Five clamps hold the cable harness along each robot arm, so the piece that closes them is needed 4,000 times a year. Each presses a rubber liner onto a steel plate.

The liner comes in two halves. Together they are 86 mm round, with a flat underside 42.5 mm below the centre and a like flat, 13 mm wide, 42.5 mm above it, and they must be squeezed slightly to grip the wires. Two raised lips, 44 mm apart at the foot and 45 mm at the tip, keep your piece in place. The plate has four M5 threads, at ±59 mm across the harness and ±11 mm along it. The harness can pull with 200 N. Fitters open the clamps on site to change cables, with a hex key from above.

The grip comes from the strap's height. The liner stands 2 × 42.5 = 85 mm above the plate, and the bow is 85 mm high inside, so it just touches the middle of the top flat. But the bow's 43 mm arc is centred 85 − 43 = 42 mm above the plate, and the liner's round 42.5 mm. Screwing the ears down flat therefore presses the round on both sides of that flat down by 0.5 mm, the same each time, whatever the fitter's torque.

It is a 3 mm strip of DC01, soft enough to roll to the 43 mm radius and bend sharply at the ears. It is laser-cut with its holes, bent, rolled and zinc-plated. At 44 mm wide it drops between the liner's lips, which hold it along the harness.

The ears reach 68 mm from the middle. Their holes lie 13 mm outside the upright walls, so screw heads and key clear the bends.

The model, in CadQuery:

```python
"""Saddle."""

import cadquery as cq

CLEARANCE = {3: 3.4, 4: 4.5, 5: 5.5, 6: 6.6, 8: 9, 10: 11, 12: 13.5, 16: 17.5}


def grid(xs, ys):
    return [(x, y) for x in xs for y in ys]


LINER_D = 86
SADDLE_T, SADDLE_WIDTH, SADDLE_SPAN = 3, 44, 136
SADDLE_BOLTS = grid((-59, 59), (-11, 11))
BOLT_M = 5

end = SADDLE_SPAN / 2
inner = LINER_D / 2
outer = inner + SADDLE_T
crown_z = LINER_D - 1 - inner  # centre height of the round top
bend = 2 * SADDLE_T  # outer radius of the bends at the feet; the inner one is SADDLE_T

saddle = (
    cq.Workplane("XZ")
    # underside, from foot to foot
    .moveTo(-end, 0)
    .lineTo(-inner - bend, 0)
    .tangentArcPoint((bend, bend))
    .lineTo(-inner, crown_z)
    .threePointArc((0, crown_z + inner), (inner, crown_z))
    .lineTo(inner, bend)
    .tangentArcPoint((bend, -bend))
    .lineTo(end, 0)
    # upper side, and back
    .lineTo(end, SADDLE_T)
    .lineTo(outer + SADDLE_T, SADDLE_T)
    .tangentArcPoint((-SADDLE_T, SADDLE_T))
    .lineTo(outer, crown_z)
    .threePointArc((0, crown_z + outer), (-outer, crown_z))
    .lineTo(-outer, bend)
    .tangentArcPoint((-SADDLE_T, -SADDLE_T))
    .lineTo(-end, SADDLE_T)
    .close()
    .extrude(SADDLE_WIDTH / 2, both=True)
)

saddle = (
    saddle.copyWorkplane(cq.Workplane("XY", origin=(0, 0, SADDLE_T)))
    .pushPoints(SADDLE_BOLTS)
    .hole(CLEARANCE[BOLT_M])
)

result = saddle
```
